When a robot's rocking rear axle reaches the end of its swing, a rubber pad on the axle meets the frame. This part carries the pad, 150 mm out from the pivot. Two per robot, 600 a year.

Datum: the axle beam's lower front edge, y to the rear, z up.

- The beam's underside is 60 mm deep, with 6 mm slots across at y 10, 30 and 50, for M5 nuts.
- The pad is 36 × 18 × 5 mm and glued on. Its middle is at y −12.5, its underside at z −22.
- A gearmotor 60 mm across lies below the beam, its axis at y 30, z −42. Nothing may touch it, screw heads of 4 mm included.
- The pad is pushed down with up to 680 N.

The pad lies in front of the beam and 22 mm lower, so the part is a Z: a leg under the beam, a web down, and a foot forward. I mill it from 6061 as one constant section, 40 mm wide, which supports the pad's 36 mm.

Leg and foot are 6 mm thick and the web 5 mm. The weakest place is the leg at its front pair of screw holes: 680 N at 22.5 mm gives 15.3 N m over 29 × 6² / 6 = 174 mm³, about 88 MPa, far below yield.

The motor shapes the rest. Under the 6 mm leg, 4 mm screw heads still clear it by 2 mm. The web's lower rear corner would reach inside the motor's 30 mm radius, at 28.7 mm from its axis, so it is cut off by 5 mm; that leaves about 1.4 mm.

Four M5 screws go into the two front slots, nearest the load. The leg runs on to y 60, which gives them a long lever against prying.

The part in build123d (millimetres):

```python
"""Stop lug. Reaches forward from the rear beam's lower front edge, which is the origin, under the frame."""

from build123d import *

SIDES = (1, -1)
CLEARANCE = {2: 2.4, 2.5: 2.9, 3: 3.4, 4: 4.5, 5: 5.5, 6: 6.6}
CELL = 20
MOUNT_T = 6
LUG_W = 40
LUG_LEG = 60
LUG_WEB = 5
LUG_FOOT = 24
LUG_DROP = 22
LUG_CHAMFER = 5
LUG_SCREW_X = 10
LUG_SCREWS = [(side * LUG_SCREW_X, k * CELL) for side in SIDES for k in (0.5, 1.5)]

with BuildPart() as lug:
    with BuildSketch(Plane.YZ) as side:
        Polygon((0, 0), (0, -LUG_DROP), (-LUG_FOOT, -LUG_DROP), (-LUG_FOOT, -LUG_DROP - MOUNT_T), (LUG_WEB, -LUG_DROP - MOUNT_T), (LUG_WEB, -MOUNT_T), (LUG_LEG, -MOUNT_T), (LUG_LEG, 0), align=None)
        chamfer(side.vertices().group_by(Axis.Y)[0].sort_by(Axis.X)[-1], LUG_CHAMFER)
    extrude(amount=LUG_W / 2, both=True)
    with Locations(*LUG_SCREWS):
        Hole(CLEARANCE[5] / 2)

result = lug.part
```
